We need 60 shafts a year for the pan and roll joints of a drone's camera gimbal. Positions are from the joint's output face, positive to the rear. The rotor housing has a 4 mm wall with a 10 mm bore, to be held without slip. Two 6800 bearings of 10 mm bore sit at 5.4 to 10.4 and 20.5 to 25.5 mm, with spacers between all these parts. An M10 × 0.75 nut, 4 mm thick, clamps the row from 25.5 mm, and a 1.5 mm encoder ring lies on it. In front, the next link slides on the shaft by a slot, 15.05 mm wide and 1.7 mm deep at the tightest. Camera leads run through the middle, and a 6.3 mm slip-ring rotor reaches 4 mm into the pan shaft's rear end. In the worst case 70 N acts across the axis, 92 mm in front of the output face.

The slip ring's rotor sets the bore at 6.5 mm and the bearings set the outside at 10, so 1.75 mm of wall has to do.

Bending is greatest at the front bearing: 70 N × 100 mm = 7 N·m. With a section modulus of 81 mm³ that is 87 MPa. 7075 bears it easily and weighs a third of steel.

A head of 15 mm, 1.5 mm high, does two jobs. It guides the next link's slot, and it is the shoulder against which the nut pulls housing, spacers and bearing rings into one stiff stack. Behind it, a 4 mm seat of 10.04 mm is pressed into the housing.

The 10 mm journal runs on to 31 mm, which covers nut and encoder ring. Journal, seat, head and thread are turned in one chucking, so the link runs true to the bearings. Both ends of the bore are chamfered 0.4 mm, to spare the leads.

The part in OpenSCAD (millimetres):

```openscad
// Joint shaft.

$fn = 96;

LEAD_IN = 0.4;
SHAFT_LEAD_IN = 0.3;
LONGER = 7;
BELL_WALL = 4;
OUTPUT_PILOT = [15, 1.5];
SHAFT_D = 10;
SHAFT_BORE = 6.5;
SHAFT_END = 24;
SHAFT_PRESS = 0.04;
BEARING_Z = [5.4, 13.5];

// The (diameter, z) outlines of the shaft and its bore, from the bottom up.
function shaft_outside(extra) = let (c = SHAFT_LEAD_IN, end = SHAFT_END + extra) [
    [OUTPUT_PILOT[0] - 2 * c, -OUTPUT_PILOT[1]],
    [OUTPUT_PILOT[0], -OUTPUT_PILOT[1] + c],
    [OUTPUT_PILOT[0], -c],
    [OUTPUT_PILOT[0] - 2 * c, 0],
    [SHAFT_D + SHAFT_PRESS, 0],
    [SHAFT_D + SHAFT_PRESS, BELL_WALL],
    [SHAFT_D, BEARING_Z[0] - 0.6 + c],
    [SHAFT_D, end - c],
    [SHAFT_D - 2 * c, end]
];

function shaft_inside(extra) = let (c = LEAD_IN, end = SHAFT_END + extra) [
    [SHAFT_BORE + 2 * c, -OUTPUT_PILOT[1]],
    [SHAFT_BORE, -OUTPUT_PILOT[1] + c],
    [SHAFT_BORE, end - c],
    [SHAFT_BORE + 2 * c, end]
];

// The section that a turned piece is revolved from.
module half_section(outside, inside) {
    polygon([
        for (p = outside) [p[0] / 2, p[1]],
        for (k = [len(inside) - 1 : -1 : 0]) [inside[k][0] / 2, inside[k][1]]
    ]);
}

module shaft(extra) {
    rotate_extrude()
        half_section(shaft_outside(extra), shaft_inside(extra));
}

shaft(LONGER);
```
